A tiller swings up and down through 40° behind its carrier. On each side an arm steadies it and turns on a short pin on the carrier's wall. This is the pin; the datum is the wall's outer face.

- The wall is 8 mm thick, with a reamed 25 mm hole. The two walls' holes are in line. Drive belts pass inside, so the pin and its weld must end flush there.
- The arm's bronze bush has a 20 mm bore and lies from 1 to 16 mm outside the wall. The arm needs 1 mm of end play on each side.
- A separate central bearing sets the tiller's axis, which may lie 0.3 mm off the pin's. The pin mustn't fight it.
- Radial load: up to 5 kN when a blade jams. The central bearing holds the tiller sideways to within 0.5 mm and takes the side thrust; the pin only keeps the arm on.
- The arm comes off for repairs.
- 600 a year.

One turned piece of S355 serves, because it can be welded into the wall. Its seat, 24.96 mm in diameter and 8 long, fills the reamed hole, so the hole and not the weld sets its position.

The weld needs room within the wall, since the inside must stay flush and the bush turns 1 mm off the outside. A plain 0.5 mm chamfer would leave a weld ring 0.5 mm deep at the inner face. If it had to hold alone, it would see 5 kN × 16.5 mm = 82.5 N m, or about 340 MPa. So the seat's inner edge has a 3 mm × 45° chamfer, which is welded full and ground flush: that brings the weld down to 56 MPa. It leaves 4.5 mm of full seat to guide the pin, so a bored block on the journal, held against the wall's outer face, keeps the pin square and flush while it is tacked.

The journal is 19.4 mm. In the 20 mm bush that leaves 0.3 mm all round, just what the central bearing may be off.

The bush's middle is 8.5 mm from the wall: 5 kN × 8.5 mm = 42.5 N m, or 59 MPa in the journal.

A groove for a 20 mm circlip begins 17 mm from the wall, which gives the arm its 1 mm outside. The groove is only 0.2 mm deep in this journal. That is enough to keep the arm on, but not for thrust, which the central bearing takes before the arm reaches the circlip. The pin is 28.8 mm long in all and is parted off the bar.

CAD program (OpenSCAD, mm):

```openscad
/* Trunnion. It is welded flush with the wall's inside, where the belts pass, in a hole that is reamed in the welded frame.

z = 0 is the wall's inner face and z points outward, so the brief's datum, the outer face, is at z = 8.
*/

$fn = 96;

TUB_Y = 250;
TUB_T = 8;
TUB_IN = TUB_Y - TUB_T;
CIRCLIP = [1.2, 19, 1.3, 4];  // DIN 471: thickness, groove, its width, lugs
PIN_D = 20;
BUSH_FLANGE = [32, 3];
ARM_T = 12;
ARM_PLAY = 1;
TRUNNION_CLEAR = 0.6;
WELD_CHAMFER = 3;  // on the seat's inner edge; it is welded full and ground flush
ARM_Y = TUB_Y + BUSH_FLANGE[1] + ARM_PLAY;
LEAD = 0.5;  // lead-in on each outside corner

TRUNNION_SEAT_D = 25;
TRUNNION_CLIP_Z = ARM_Y + ARM_T + ARM_PLAY - TUB_IN;
SEAT_D = TRUNNION_SEAT_D - 0.04;
TRUNNION_D = PIN_D - TRUNNION_CLEAR;
TRUNNION_END = TRUNNION_CLIP_Z + 3.8;

// A solid shaft from its profile of [diameter, z]
module shaft(profile) {
    rotate_extrude()
        polygon([
            [0, profile[0][1]],
            for (p = profile) [p[0] / 2, p[1]],
            [0, profile[len(profile) - 1][1]]
        ]);
}

shaft([
    // seat
    [SEAT_D - 2 * WELD_CHAMFER, 0],
    [SEAT_D, WELD_CHAMFER],
    [SEAT_D, TUB_T - LEAD],
    [SEAT_D - 2 * LEAD, TUB_T],
    // pin
    [TRUNNION_D, TUB_T],
    // DIN 471 groove
    [TRUNNION_D, TRUNNION_CLIP_Z],
    [CIRCLIP[1], TRUNNION_CLIP_Z],
    [CIRCLIP[1], TRUNNION_CLIP_Z + CIRCLIP[2]],
    [TRUNNION_D, TRUNNION_CLIP_Z + CIRCLIP[2]],
    // end
    [TRUNNION_D, TRUNNION_END - LEAD],
    [TRUNNION_D - 2 * LEAD, TRUNNION_END]
]);
```
